- Closes the electrical box at the back of a mower and carries its controls, within reach of someone standing behind.
- Datum: the box's lower front edge; sizes in mm. The box is 606 wide. Its front wall is 219.5 high. At the rear a 30 high upstand has its outer face 172 back. It carries three M5 rivet nuts, 18 high, one in the middle and one 250 to each side. The end walls will be cut to follow this part.
- Inside: a controller on the front wall, 34 deep and up to 205 high; battery terminals 104 high.
- Controls: stop button and key switch (22 holes, up to 42 deep behind), a 12 toggle switch, a 45 × 22 snap-in meter and an antenna with a 6.35 thread.
- In front, a cover ends 4 from the box.
- Rain from all sides; opened for service.
- 500 a year.

Top, control panel and back are one 2 mm S235 sheet, so there is no joint between sheets for rain to enter where the controls sit. It is laser-cut and folded.

The panel slopes at 44° and is 130 mm long. That turns the controls towards a person behind the machine and leaves depth for the stop button's body. Holes are 22.4 for button and key, 12.4 for the toggle, 6.6 for the antenna and 45.4 × 22.4 for the meter. Rain can enter at all five unless they are sealed: button, key, toggle and antenna each need a sealing ring under the collar, and the meter, which no nut draws down, a bead of silicone under its bezel.

There is no gasket. Rims 16 mm deep, two on each face, hang over the box's ends and are mitred where the faces meet. At the front a 12.5 mm lip hooks over the wall, in the gap to the cover. The back laps the rear upstand, where three M5 screws hold it. Remove those and the lid lifts straight off.

CAD program (build123d, mm):

```python
"""Box lid. Top, control panel and back in one; each has a rim over the box's ends.

The box's lower front edge lies at x = 316, z = 225, with its middle at y = 0; x runs to the back and z up."""

import math
from build123d import *

LEFT, RIGHT = SIDES = (-1, 1)
CUT = Mode.SUBTRACT
CLEAR = {3: 3.4, 4: 4.5, 5: 5.5, 6: 6.6, 8: 9, 10: 11}
SHEET = 2
BOX_X = 316
BOX_BACK = 490
BOX_BOTTOM = 225
BOX_TOP = 449
BOX_Y = 303
BOX_RIDGE, BOX_EAVE, BOX_RIM = 397, 358, 16
SLOPE = math.degrees(math.atan2(BOX_TOP - BOX_EAVE, BOX_BACK - BOX_RIDGE))
LID_SCREWS, LID_SCREW_Z = (-250, 0, 250), 243
PANEL = {"stop": (0, 78), "meter": (85, 78), "lamps": (-95, 26), "key": (190, 78), "antenna": (40, 22)}  # y, and distance down the slope


def side(y):
    """The plane at y in which a point is (x, z); it extrudes toward -y."""
    return Plane.XZ.offset(-y)


def across(x):
    return Plane.YZ.offset(x)


def polar(r, angle, about=(0, 0)):
    return (about[0] + r * math.cos(math.radians(angle)), about[1] + r * math.sin(math.radians(angle)))


def outline(plane, *points):
    """A polygon; a point's third number rounds that corner."""
    with BuildSketch(plane) as sketch:
        Polygon(*[p[:2] for p in points], align=None)
        for p in points:
            if len(p) > 2 and p[2]:
                fillet(sketch.vertices().sort_by_distance((p[0], p[1], 0))[0], p[2])
    return sketch.sketch


def oblong(plane, u0, u1, v0, v1, r=0):
    return outline(plane, (u0, v0, r), (u1, v0, r), (u1, v1, r), (u0, v1, r))


def discs(plane, d, *centres):
    with BuildSketch(plane) as sketch:
        with Locations(*centres):
            Circle(d / 2)
    return sketch.sketch


def folded(plane, t, *points):
    """The section of a sheet t thick, bent to an inside radius of t. The points follow one face, and the metal lies to their left."""
    ways = [(Vector(*b) - Vector(*a)).normalized() for a, b in zip(points, points[1:])]
    near, far = [], []
    for k, p in enumerate(points):
        a, b = ways[max(k - 1, 0)], ways[min(k, len(ways) - 1)]
        shift, turn = Vector(-a.Y - b.Y, a.X + b.X) * (t / (1 + a.dot(b))), a.cross(b).Z
        radii = (0, 0) if abs(turn) < 1e-6 else (2 * t, t) if turn > 0 else (t, 2 * t)
        near.append((*p, radii[0]))
        far.append((p[0] + shift.X, p[1] + shift.Y, radii[1]))
    return outline(plane, *near, *far[::-1])


def on_panel(name):
    """The place of a control on the lid's slope; z points out of the box and x across the machine."""
    y, down = PANEL[name]
    x, z = polar(down, -SLOPE, (BOX_RIDGE, BOX_TOP))
    out = polar(1, 90 - SLOPE)
    return Plane((x, y, z), (0, 1, 0), (out[0], 0, out[1]))


t, half = SHEET, BOX_Y + 0.5
path = [(BOX_BACK, BOX_BOTTOM + 6), (BOX_BACK, BOX_EAVE), (BOX_RIDGE, BOX_TOP), (BOX_X - t, BOX_TOP), (BOX_X - t, BOX_TOP - 12.5)]
with BuildPart() as lid:
    extrude(folded(side(half), t, *path), 2 * half)
    for a, b, first, last in ((path[0], path[1], 0, 1), (path[1], path[2], 1, 1), (path[2], path[3], 1, 0)):
        length, along = math.dist(a, b), Vector(b[0] - a[0], 0, b[1] - a[1]).normalized()
        face = Plane((a[0], 0, a[1]), along, along.cross(Vector(0, -1, 0)))
        u0, u1 = 2.5 * first, length - (2.5 if last else 2 * t + 0.5)
        mitre = (BOX_RIM - 2 * t) * 0.4
        for s in SIDES:
            wall = [(s * (half + 2 * t), -2 * t - 1), (s * (half + 2 * t), 0), (s * (half - 1), 0)]
            extrude(folded(Plane(face.location * across(u0).location), t, *wall[::s]), u1 - u0)
            rim = Plane(face.location * side(s * (half + 1.5 * t) + t / 2).location)
            extrude(outline(rim, (u0, -2 * t - 1), (u0 + first * mitre, -BOX_RIM), (u1 - last * mitre, -BOX_RIM), (u1, -2 * t - 1)), t)
    extrude(discs(across(BOX_BACK), CLEAR[5], *[(y, LID_SCREW_Z) for y in LID_SCREWS]), -t, mode=CUT)
    for name, d in (("stop", 22.4), ("key", 22.4), ("lamps", 12.4), ("antenna", CLEAR[6])):
        extrude(discs(on_panel(name), d, (0, 0)), -t, mode=CUT)
    extrude(oblong(on_panel("meter"), -22.7, 22.7, -11.2, 11.2), -t, mode=CUT)

result = lid.part
```
